This plate lies on four load cells and carries a flat 380 x 307 mm tray with six nests. Datum: the tray's middle, +y to the rear.
- Cells at (±169, -84.5) and (±169, 98.5), each with two M3 threads 3 mm either side in x. Nothing may stand up under the tray.
- Carrier edges lie 0.3 mm below the plate as overload stops.
- The screws in the cells' fixed ends, at x = ±166 and ±172, y = -44.5 and 58.5, have heads 5.5 mm across that stand 1.5 mm above the plate's underside.
- Two 4 mm tray pins, pressed in, at (±172, -118).
- Rear stops at (±180, 161), screwed from below; a datum post at (-184.5, -80).
- Nests at x = 0 and ±102, y = ±72.15. A tip rack's skirt, 76 x 113.3 mm, hangs 4 mm below the tray.
- Tray feet, 10 mm across, hang at (±183.5, ±145). A strip 3 mm thick hangs under the tray's front edge, from x = -172 to 90 and from y = -152 to -138.
- Underneath: a board on M3 screws at (70, 143) and (120, 143), a cable clamp at (147, 153).

Fixed walls stand at x = ±191. The head presses with 250 N on any nest. Keep it light; 150 a year.

The tray takes its flatness from this plate, so it is 6061, 6 mm thick, faced on both sides and anodised.

Six windows of 90 x 114.3 mm let the tip rack's skirt hang through in any nest, with 0.5 mm at its ends. Two side windows of 26 x 150 mm clear the screw heads on the cells' fixed ends, and save more mass. The ribs between nests side by side are 12 mm wide; the tray lies on them and shares the 250 N. How far the pair bends is still to be measured.

The plate is 380 mm wide, 1 mm clear of each wall. Its front edge stops at y = -136.5, 1.5 mm short of the tray's front strip and 3.5 mm short of the front feet, and notches clear the rear feet by 2 mm.

Each cell's screw heads share a slot 3.2 mm deep, below the tray. Their 3.4 mm holes let the plate settle on the cells without forcing them sideways. The pins' holes are 3.98 mm for a press fit, and the rear stops' screws are countersunk underneath.

The model, in build123d:

```python
"""Deck plate. Lies on the four load cells and carries the tray. The tip rack's skirt hangs through its windows, in any nest.
The origin is under the tray's middle, with z = 0 on the plate's underside."""

from build123d import *

UP = (0, 0, 1)
DOWN = (0, 0, -1)
RIGHT = (1, 0, 0)
SIDES = (1, -1)
HANGING = (Align.CENTER, Align.CENTER, Align.MAX)


def corners(x, y):
    return [(x, y), (-x, y), (-x, -y), (x, -y)]


def level(points, z):
    return [(x, y, z) for x, y in points]


CLEAR = {2.5: 2.9, 3: 3.4, 4: 4.5, 5: 5.5, 6: 6.6}
SUNK_HEAD = {3: 6.72, 4: 8.96}                             # ISO 10642
BELT_SET = 2.5                                             # a slot's travel where none is given; the slots here give their own
MGN9 = dict(w=9, h=6.5, pitch=20, sunk=3.5, block_w=20, block_l=40, top=10, under=2, thread=3, holes=corners(8, 7.5))
RAIL_SEAT = 1
DOWEL_SEAT = {3: 2.98, 4: 3.98}
BEAM_X = 191
Y_RAIL_X = BEAM_X + RAIL_SEAT
FLOOR_HOLE = (147, 103)
DECK_CLIP = (FLOOR_HOLE[0], 153)
DECK_Y = -235.5
CARRIER_X = Y_RAIL_X - MGN9["top"]
CARRIER_T = 6
DECK_T = 6
DECK_FRONT = -136.5
DECK_BACK = 169.5
CELL_SPAN = 40
CELL_SCREWS = (-3, 3)
SEAT_W = 14
CELL_X, CELLS = CARRIER_X - CARRIER_T - SEAT_W / 2, ((-280, -1), (-177, 1))
TRAY_W = 380
TRAY_D = 307
NEST_W, NEST_L, NEST_GAP = 86, 128.3, 16                   # for ANSI/SLAS microplates
NEST_X, NEST_Y = NEST_W + NEST_GAP, NEST_L + NEST_GAP
NESTS = [(i * NEST_X, j * NEST_Y / 2) for j in (-1, 1) for i in (-1, 0, 1)]
NEST_WINDOW = (NEST_W - 9, NEST_L - 14, 5.5)
TRAY_FEET = corners(183.5, 145)
TRAY_PINS = [(s * 172, -118) for s in SIDES]
DATUM = (-184.5, -80)
STOP_D = 14
TRAY_STOPS = [(s * 180, TRAY_D / 2 + 0.5 + STOP_D / 2) for s in SIDES]
AMP_AT = (95, 143)
AMP_HOLES = [(25, 0), (-25, 0)]


def at(point, way=UP, x=None):
    """A place whose z points along way."""
    return Plane(point, x_dir=x, z_dir=way).location


def holes(points, way, d, depth):
    """Flat-bottomed or through holes that enter at points, in a face that looks along way."""
    with Locations(*[at(p, way) for p in points]):
        Cylinder(d / 2, depth, align=HANGING, mode=Mode.SUBTRACT)


def slots(points, way, run, width, depth, travel=BELT_SET):
    """Slots along run that enter at points, in a face that looks along way."""
    with BuildSketch(mode=Mode.PRIVATE) as sketch:
        SlotCenterToCenter(travel, width)
    for p in points:
        extrude(at(p, way, run) * sketch.sketch, amount=-depth, mode=Mode.SUBTRACT)


def countersunk(points, way, size, depth, threaded=False):
    d = size if threaded else CLEAR[size]
    holes(points, way, d, depth)
    with Locations(*[at(p, way) for p in points]):
        Cone(d / 2, SUNK_HEAD[size] / 2, (SUNK_HEAD[size] - d) / 2, align=HANGING, mode=Mode.SUBTRACT)


def outline(points, radius):
    """A polygon with rounded corners; radius is one for all, or one for each."""
    radii = radius if isinstance(radius, (list, tuple)) else [radius] * len(points)
    with BuildSketch(mode=Mode.PRIVATE) as sketch:
        with BuildLine():
            Polyline(*points, close=True)
        make_face()
        for point, r in zip(points, radii):
            if r:
                fillet(sketch.vertices().sort_by_distance((*point, 0))[0], r)
    face = sketch.sketch.face()
    return face if face.normal_at().Z > 0 else -face


def panel(x0, x1, y0, y1, radius):
    return outline([(x0, y0), (x1, y0), (x1, y1), (x0, y1)], radius)


def mirrored(half):
    """The whole of a polygon that is symmetric about its second axis."""
    return half + [(-u, v) for u, v in reversed(half)]


LIVE_ENDS = [(s * CELL_X, y + way * CELL_SPAN - DECK_Y) for s in SIDES for y, way in CELLS]
DECK_SCREWS, DECK_SUNK = [(x + u, y) for x, y in LIVE_ENDS for u in CELL_SCREWS], 3.2
AMP_SCREWS = [(AMP_AT[0] + x, AMP_AT[1] + y) for x, y in AMP_HOLES]

x, (foot_x, foot_y) = TRAY_W / 2, TRAY_FEET[0]
half = [(x, DECK_FRONT), (x, foot_y - 7), (foot_x - 7, foot_y - 7), (foot_x - 7, foot_y + 7), (x, foot_y + 7), (x, DECK_BACK)]
with BuildPart() as part:
    with BuildSketch():
        add(outline(mirrored(half), [6, 2, 6.5, 6.5, 2, 2, 2, 2, 6.5, 6.5, 2, 6]))
        with Locations(*NESTS):
            RectangleRounded(NEST_W + 4, NEST_WINDOW[1], 8, mode=Mode.SUBTRACT)
        add([panel(s * 168 - 13, s * 168 + 13, -66, 84, 8) for s in SIDES], mode=Mode.SUBTRACT)
    extrude(amount=DECK_T)
    holes(level(DECK_SCREWS, DECK_T), UP, CLEAR[3], DECK_T)
    slots(level(LIVE_ENDS, DECK_T), UP, RIGHT, 7, DECK_SUNK, 2 * CELL_SCREWS[1])
    holes(level(TRAY_PINS, DECK_T), UP, DOWEL_SEAT[4], DECK_T)
    holes(level([DATUM, DECK_CLIP, *AMP_SCREWS], DECK_T), UP, 3, DECK_T)
    countersunk(level(TRAY_STOPS, 0), DOWN, 3, DECK_T)

result = part.part
```
